The vertical shaft of a small robot needs a hard stop for the top of its stroke.
- The shaft is 12 mm, ground. The lowest 15 mm stay free for the gripper.
- A snap ring of 1 mm wire sits in a groove 16.5 mm from the shaft's lower end and stands out to 13 mm across. It can back the stop against being pushed down.
- From above, the stop is met by a urethane ring of 21 mm outside and 12.4 mm inside diameter.
- It takes 400 N from the drive, and the blow of 5 kg at 1.12 m/s.
- It must come off without marking the shaft.
- Room: no more than 10 mm of the shaft's length.
- It hangs right over the customer's parts and is wiped daily, so nothing may rust or flake.
- 1,000 a year.

Hanging over open parts rules out plated or painted steel, so I use 303 stainless, which also machines well. The collar is turned and bored from bar, then drilled, tapped and slit on the mill.

It is 23 mm across, so the whole 21 mm face of the urethane ring lands on it, and 8 mm thick. A 1 mm slit and one M3 screw clamp it to the shaft; a set screw would leave a burr on the ground surface.

I don't trust the clamp alone with the blow, which is ½ × 5 × 1.12² = 3.1 J on top of 400 N. The lower face therefore has a recess, 13.1 mm across and 2 mm deep, that drops over the snap ring. The ring then carries the push, and the recess's wall keeps it from opening out of its groove. With the ring inside, the collar ends exactly 15 mm above the shaft's tip.

The screw and the snap ring hang over the customer's parts too, where zinc plating could flake and blackened spring steel would rust. So both are stainless: the screw is an M3 x 10 in A2-70, the ring is of stainless spring wire of the same 1 mm. An A2-70 screw clamps with only about half the force of a 10.9 one, which is enough here, as the ring carries the push. Stainless can seize in stainless, so the screw goes in with medium threadlocker, which also lubricates the thread while it is tightened. The model below draws only the collar, without the screw and the ring.

The part in build123d (millimetres):

```python
"""Lower collar, drawn upside down: z = 0 is the upper face, which meets the urethane ring, and the snap ring's recess opens at z = 8."""

from typing import NamedTuple
from build123d import *

DOWN = (Align.CENTER, Align.CENTER, Align.MAX)
PITCH = {3: 0.5, 4: 0.7, 5: 0.8, 6: 1, 8: 1.25}  # ISO 261 coarse threads
CLEAR = {3: 3.4, 4: 4.5, 5: 5.5, 6: 6.6, 8: 9}  # ISO 273 clearance holes
REAM_STOCK, REAM_PAST = 0.2, 0.6  # a reamed hole is drilled this much smaller and deeper
LEAD_IN = 0.5  # chamfer of the collar's outer edges


class Holes(NamedTuple):
    """Like holes in a face that looks along out, at that level. Spots are the other two coordinates, in the order x, y, z."""

    out: str
    level: float
    spots: list
    d: float
    depth: float
    tap: str = ""  # "blind" or "through"
    head: tuple = (0, 0)  # counterbore: diameter, depth
    sink: float = 0  # countersink diameter
    reamed: bool = False
    run_out: float = 3  # pitches that the core goes past a blind thread

    def places(self, lift=0.0):
        """A location over each hole, lift above the face, with z pointing out."""
        k, sign = "XYZ".index(self.out[1]), int(self.out[0] + "1")
        way = tuple(sign * (i == k) for i in range(3))
        return [Plane((*spot[:k], self.level + sign * lift, *spot[k:]), z_dir=way).location for spot in self.spots]

    def seats(self):
        """Where the screw heads bear."""
        return self.places(-self.head[1])


QUILL_D = 12
COLLAR_THICK = 8
COLLAR_SLIT = 1
LOWER_COLLAR_D = 23
SNAP_RECESS = (13.1, 2)  # diameter, depth; the ring in it is stainless spring wire


def drill(*groups):
    """Cuts the holes in the piece that is being built. A blind thread is drilled deeper by its run-out."""
    for holes in groups:
        with Locations(*holes.places()):
            Cylinder(holes.d / 2, holes.depth, align=DOWN, mode=Mode.SUBTRACT)
            if holes.tap == "blind":
                Cylinder((holes.d - PITCH[holes.d]) / 2, holes.depth + holes.run_out * PITCH[holes.d], align=DOWN, mode=Mode.SUBTRACT)
            if holes.reamed:
                Cylinder((round(holes.d) - REAM_STOCK) / 2, holes.depth + REAM_PAST, align=DOWN, mode=Mode.SUBTRACT)
            if holes.head[0]:
                Cylinder(holes.head[0] / 2, holes.head[1], align=DOWN, mode=Mode.SUBTRACT)
            if holes.sink:
                Cone(holes.d / 2, holes.sink / 2, (holes.sink - holes.d) / 2, align=DOWN, mode=Mode.SUBTRACT)


def turned(profile):
    """The solid of revolution of a closed profile of (radius, z)."""
    with BuildPart() as blank:
        with BuildSketch(Plane.XZ):
            with BuildLine():
                Polyline(*profile, close=True)
            make_face()
        revolve(axis=Axis.Z)
    return blank.part


def ring_profile(bore, d, length, edge=0.3):
    return [(bore / 2, 0), (d / 2 - edge, 0), (d / 2, edge), (d / 2, length - edge), (d / 2 - edge, length), (bore / 2, length)]


def collar_screw(d):
    """The clamp screw of a stop collar: its distance from the axis, and that of its seat from the slit."""
    return QUILL_D / 2 + (d - QUILL_D) / 4 - 0.2, 3.5


def collar_profile(d):
    r, floor = SNAP_RECESS[0] / 2, COLLAR_THICK - SNAP_RECESS[1]
    return ring_profile(QUILL_D, d, COLLAR_THICK, LEAD_IN)[:-1] + [(r, COLLAR_THICK), (r, floor), (QUILL_D / 2, floor)]


def way(frame, x=0, y=0, z=1):
    return [round(v, 6) + 0.0 for v in (frame * Pos(x, y, z)).position - frame.position]


d = LOWER_COLLAR_D

x, y = collar_screw(d)  # M3 x 10, stainless A2-70
with BuildPart() as collar:
    add(turned(collar_profile(d)))
    Box(d, COLLAR_SLIT, 2 * COLLAR_THICK, align=(Align.MIN, Align.CENTER, Align.MIN), mode=Mode.SUBTRACT)
    drill(Holes("+Y", d / 2, [(x, COLLAR_THICK / 2)], CLEAR[3], d / 2, head=(6, d / 2 - y)), Holes("+Y", 0, [(x, COLLAR_THICK / 2)], 3, d / 2, "through"))

result = collar.part
```
